- Outer skin of one powered door on a delivery robot. An inner panel carries the hinges; this piece gives that panel its face and closes the body's outline.
- Datum: mid-length on the floor; x rearward, y right, z up, mm.
- Outer face, from above: |x/a|^3.1 + |y/b|^3.1 = 1, with b = 229 and a = 274 at z 250, 266 at 400, 252 at 567.
- Inner panel: front face 10 under the skin. Five 2.9 × 9.5 tapping screws come through its 3 mm wall from inside: y 22 at z 282, 409, 504; y 150 at z 282, 504.
- Neighbours: sensor slot below z 248; band above from z 569; side shell behind, its edge at x = -127 at z 248 and -107 at z 569, gap 2.5; twin door across y = 0, gap 3, with a foam strip glued between.
- Guests' hands, cleaning sprays; 3,000 a year.

Since the hinges hang on the inner panel, this skin only has to keep its shape and look good. I mould it in ABS, 3 mm thick, and paint it to match the body.

It wraps the front corner, from the meeting edge at y = 1.5 to the flank, which looks like a case for a slide in the mould. It isn't. Where the leaf ends, the flank still leans about 9 degrees or more to a straight forward pull, so a plain two-part tool releases it.

The top edge stops at z = 567, 2 under the band, and the foot at z = 248, level with the top of the sensor slot.

Five bosses, 6 mm across at the tip, stand on the inside and meet the panel 10 under the skin. Their holes are 7.2 deep and taper from 2.24 across at the mouth to 2.1 at the floor. A 9.5 screw spends 3 in the panel and 6.5 in the boss, so it never bottoms, and the skin outside stays whole.

The model, in CadQuery:

```python
"""Right lower leaf."""

import math
import cadquery as cq

WALL = 3  # moulded shells
DOOR_GAP = 2.5
NOSE_FULL, TAIL_FULL = 3.1, 3.4  # fullness of the plan: 2 would be an ellipse
BODY_ROWS = [(60, 263, 263, 218), (140, 271, 271, 225), (230, 274.5, 274.5, 228.5), (400, 266, 273, 229.5), (580, 251, 268, 229.5),
             (720, 236, 260, 229.5), (835, 218, 249, 227), (900, 200, 241, 217), (940, 182, 235, 205), (1070, 110, 215, 160)]
SLOT_TOP = 248
BAND_Z = 569
DOOR_EDGE = [(-127, SLOT_TOP), (-107, BAND_Z)]  # x, z of the side shells' front edge
SMALL_PILOT = 2.3
PAD = 4
FLOOR_Z, ROOF_Z = 252, 559  # faces of the plates under and over the cabin
LEAF_Z = (SLOT_TOP, BAND_Z - 2)
MEET_Y = 1.5
PANEL_IN = 10
FAR = 1200


def rise(run, degrees):
    return run * math.tan(math.radians(degrees))


def between(rows, at):
    """The row at that place, on smooth curves through the given rows that never overshoot them."""
    at = min(max(at, rows[0][0]), rows[-1][0])
    rates = [[(v - u) / (b[0] - a[0]) for u, v in zip(a, b)] for a, b in zip(rows, rows[1:])]
    slopes = [rates[0], *([2 * p * q / (p + q) if p * q > 0 else 0 for p, q in zip(a, b)] for a, b in zip(rates, rates[1:])), rates[-1]]
    k = max(i for i in range(len(rows) - 1) if rows[i][0] <= at)
    h = rows[k + 1][0] - rows[k][0]
    t = (at - rows[k][0]) / h
    return [(1 + 2 * t) * (1 - t) ** 2 * a + t * (1 - t) ** 2 * h * p + t * t * (3 - 2 * t) * b + t * t * (t - 1) * h * q
            for a, b, p, q in zip(rows[k], rows[k + 1], slopes[k], slopes[k + 1])][1:]


def body_radius(turn, z):
    nose, tail, half = between(BODY_ROWS, z)
    reach, power = (tail, TAIL_FULL) if math.cos(turn) > 0 else (nose, NOSE_FULL)
    return (abs(math.cos(turn) / reach) ** power + abs(math.sin(turn) / half) ** power) ** (-1 / power)


def surface_point(turn, z, inset=0.0):
    """A point that lies inset under the surface, at its height."""
    def on(a, h):
        return cq.Vector(body_radius(a, h) * math.cos(a), body_radius(a, h) * math.sin(a), h)
    normal = (on(turn + 0.01, z) - on(turn - 0.01, z)).cross(on(turn, z + 2) - on(turn, z - 2)).normalized()
    level = cq.Vector(normal.x, normal.y, 0) * (1 / (normal.x ** 2 + normal.y ** 2))
    return on(turn, z) - level * inset


def ring(z, inset=0.0, count=40):
    points = [surface_point(math.pi * (1 + 2 * k / count), z, inset) for k in range(count)]
    return cq.Wire.assembleEdges([cq.Edge.makeSpline(points, periodic=True, parameters=list(range(count + 1)))])


def body(inset=0.0):
    return cq.Workplane(obj=cq.Solid.makeLoft([ring(z, inset) for z in range(64, 950, 68)]))


def nose_x(y, z, inset):
    """Where the front of the body lies, inset under its skin."""
    low, high = math.pi / 2, 1.5 * math.pi
    for _ in range(30):
        mid = (low + high) / 2
        low, high = (mid, high) if surface_point(mid, z, inset).y > y else (low, mid)
    return round(surface_point(low, z, inset).x, 1)


def peg(point, d, length, draft):
    """A round body that runs forward from a point and widens on its way."""
    return cq.Workplane(obj=cq.Solid.makeCone(d / 2, d / 2 + rise(length, draft), length, cq.Vector(*point), cq.Vector(-1, 0, 0)))


# All in front of the side shells' edge
door_zone = (
    cq.Workplane("XZ")
    .polyline([(-FAR, SLOT_TOP), *((x - DOOR_GAP, z) for x, z in DOOR_EDGE), (-FAR, BAND_Z)])
    .close()
    .extrude(400, both=True)
)

skin = (
    cq.Workplane("XY")
    .box(300, 300 - MEET_Y, LEAF_Z[1] - LEAF_Z[0], centered=False)
    .translate((-300, MEET_Y, LEAF_Z[0]))
    .intersect(door_zone)
    .intersect(body())
    .cut(body(WALL))
)

# Screw bosses of the panel, with their cored holes
z0, z1 = FLOOR_Z + PAD + WALL + 3, ROOF_Z - 3
spots = [(22, z0 + 20), (22, (z0 + z1) / 2), (22, z1 - 52), (150, z0 + 20), (150, z1 - 52)]
boss_zone = body(1.5)
for y, z in spots:
    x = nose_x(y, z, PANEL_IN)
    skin = skin.union(peg((x, y, z), 6, 20, 1).intersect(boss_zone))
    skin = skin.cut(peg((x + WALL, y, z), SMALL_PILOT, 10.2, -0.55))

result = skin
```
